A robot leg's first two joints have crossed axes, 52 mm apart. Each joint needs a fork round its servo; two identical forks meet back to back, turned 90° to each other. Twelve a year.
- Datum: joint axis and the servo's mid-plane. The back-to-back face lies 26 mm from the axis.
- Driven side: horn 22 mm across, face 21 mm from mid-plane, four M2 threads on a 16 mm circle.
- Other side, also from 21 mm: a pivot washer with a 9.08 mm collar, 3 mm long, to be pressed in.
- The horn may be on either side.
- The case is 32 mm wide and 38 mm high, and turns up to ±90° in the fork.
- A plug of 8.9 x 4.4 mm must pass through an arm.
- Worst load: 25 N upward at the foot, 122 mm from the first axis.
- The pair must locate itself and come apart again.

Twelve forks with pockets on several sides suit powder-printed PA12, which needs no tool and no supports.

Both 3 mm arms are alike, with a 9 mm bore and screw holes on the horn's 16 mm circle, so the horn can be on either side. A crescent inside each arm centres the horn as it slides in. A 5 x 10 mm window passes the plug.

The load puts 25 x 122/45 = 68 N into each arm, which bends the back. Nylon is soft, so the back is 6 mm thick: 68 N x 14.5 mm over the 110 mm³ or so that holes and pockets leave gives 9 MPa, well under the material's 45. It also leaves 3.6 mm under the 2.4 mm deep pockets for nuts and screw heads. Its inner face is 20 mm from the axis, 4 mm clear of the case at 90°.

A tapered peg and a socket on each back locate the pair. Each fork's two screws find the other's two nuts. The back has four further M2 holes.

The part in build123d (millimetres):

```python
"""Hinge bracket. Two of them meet crosswise, back to back: each one's peg finds the other's socket, and its two screws the other's two nuts."""

import math
from build123d import *

REACH = 26                                  # hinge bracket, from its axis to its back
NUT = {2: (4, 1.6), 3: (5.5, 2.4)}
M2_HOLE = 2.4
M2_CLOSE = 2.2                              # ISO 273 fine
LEAD_IN = 0.4
ROW = 13.5
FOOT_Y = 8
HORN_D = 22
HORN_FACE = 21
HORN_CIRCLE = 16
HORN_HOLES = [(HORN_CIRCLE / 2 * c, HORN_CIRCLE / 2 * s) for c, s in ((1, 0), (0, 1), (-1, 0), (0, -1))]
WALL = 3
BRACKET_W = 24
BORE = 9
HIP_BACK = 6
SPAN = HORN_FACE + WALL
WINDOW, WINDOW_R = (5, 10), 17              # a plug passes through it
CORNER_HOLES = [(a * FOOT_Y, b * ROW) for a in (1, -1) for b in (1, -1)]       # spare M2 holes in the back, toward the arms; the pair's own screws don't use them
HORN_SEAT, SEAT_ANGLE, SEAT_PLAY = (2.4, 1.4), 100, 0.05     # the crescent that centres the horn: wide and high
PEG, PEG_AT = (4, 3.4, 2), 8                # tapered pegs between two backs: root, tip and length
NUT_SINK, NUT_GRIP, HEAD_SINK_D = 2.4, 0.05, 4.4            # pockets for nuts and heads in the backs


def turned(x, y, angle):
    a = math.radians(angle)
    return x * math.cos(a) - y * math.sin(a), x * math.sin(a) + y * math.cos(a)


UP = (Align.CENTER, Align.CENTER, Align.MIN)


def fork(outline, axis, inward):
    """Two like arms that take a horn or a pivot washer on the axis. The horn slides in until it nests in a crescent, which lies toward inward."""
    with BuildPart() as arms:
        extrude(Pos(0, 0, HORN_FACE) * outline, amount=WALL)
        with Locations((*axis, SPAN)):
            Hole(BORE / 2)
        chamfer([e for e in arms.edges().filter_by(GeomType.CIRCLE) if e.radius < BORE or e.center().Z < SPAN - 1], LEAD_IN)
        with BuildSketch(Plane.XY.offset(HORN_FACE)):
            with Locations(Pos(*axis) * Rot(0, 0, inward)):
                Circle(HORN_D / 2 + HORN_SEAT[0])
                Circle(HORN_D / 2 + SEAT_PLAY, mode=Mode.SUBTRACT)
                Polygon((0, 0), turned(2 * HORN_D, 0, -SEAT_ANGLE / 2), turned(2 * HORN_D, 0, SEAT_ANGLE / 2), align=None, mode=Mode.INTERSECT)
        extrude(amount=-HORN_SEAT[1])
        with BuildSketch():
            with Locations(axis):
                with Locations(HORN_HOLES):
                    Circle(M2_CLOSE / 2)
                with PolarLocations(HORN_CIRCLE / 2, 4, 45):
                    Circle(1)
        extrude(amount=SPAN, mode=Mode.SUBTRACT)
        mirror(about=Plane.XY)
    return arms.part


def lead_window(axis, inward):
    with BuildSketch() as window:
        with Locations(axis):
            with PolarLocations(WINDOW_R, 1, inward):
                RectangleRounded(*WINDOW, 0.8)
    return window.sketch


def web(x, half, thick, holes, bore=0):
    """A bracket's back, from x on."""
    with BuildPart() as back:
        with BuildSketch(Plane.YZ.offset(x)):
            Rectangle(BRACKET_W, 2 * half)
            if bore:
                Circle(bore / 2, mode=Mode.SUBTRACT)
            with Locations(holes):
                Circle(M2_HOLE / 2, mode=Mode.SUBTRACT)
        extrude(amount=thick)
    return back.part


def peg(extra=0):
    """A tapered peg along +z or, with extra depth, its socket. They fit line to line, and the screws draw them home."""
    root, tip, length = PEG
    with BuildPart() as cone:
        Cone(root / 2, tip / 2, length, align=UP)
        if extra:
            Cylinder(tip / 2, length + extra, align=UP)
    return cone.part


def nut_pockets(holes):
    """Each grips an M2 nut that is pushed in."""
    with BuildSketch() as pockets:
        with Locations(holes):
            RegularPolygon((NUT[2][0] - NUT_GRIP) / 2, 6, major_radius=False)
    return pockets.sketch


def arm_outline(axis, upper, lower, *between):
    """Round about the axis, and straight from there to the corners upper and lower."""
    def touch(corner, way):
        x, y = corner[0] - axis[0], corner[1] - axis[1]
        return Vector(axis) + turned(HORN_D / 2, 0, math.degrees(math.atan2(y, x) + way * math.acos(HORN_D / 2 / math.hypot(x, y))))
    with BuildSketch() as outline:
        with BuildLine():
            start, end = touch(upper, 1), touch(lower, -1)
            Polyline(start, upper, *between, lower, end)
            TangentArc(end, start, tangent=end - lower)
        make_face()
    face = outline.sketch.face()
    return face if face.normal_at().Z > 0 else -face


inside = REACH - HIP_BACK
with BuildPart() as bracket:
    back = [(REACH, BRACKET_W / 2), (REACH, -BRACKET_W / 2)]
    add(fork(arm_outline((0, 0), (inside, BRACKET_W / 2), (inside, -BRACKET_W / 2), *back), (0, 0), 0))
    add(web(inside, SPAN, HIP_BACK, HORN_HOLES + CORNER_HOLES))
    fillet([e for e in bracket.edges().filter_by(Axis.Y) if abs(e.center().X - inside) < 0.01 and abs(abs(e.center().Z) - HORN_FACE) < 0.01], 1)
    extrude(lead_window((0, 0), 0), amount=SPAN, both=True, mode=Mode.SUBTRACT)
    with BuildSketch(Plane.YZ.offset(inside)):
        add(nut_pockets(HORN_HOLES[::2]))
        with Locations(HORN_HOLES[1::2]):
            Circle(HEAD_SINK_D / 2)
    extrude(amount=NUT_SINK, mode=Mode.SUBTRACT)
    with Locations((REACH, PEG_AT, PEG_AT)):
        add(peg(), rotation=(0, 90, 0))
    with Locations((REACH, -PEG_AT, -PEG_AT)):
        add(peg(0.5), rotation=(0, -90, 0), mode=Mode.SUBTRACT)

result = bracket.part
```
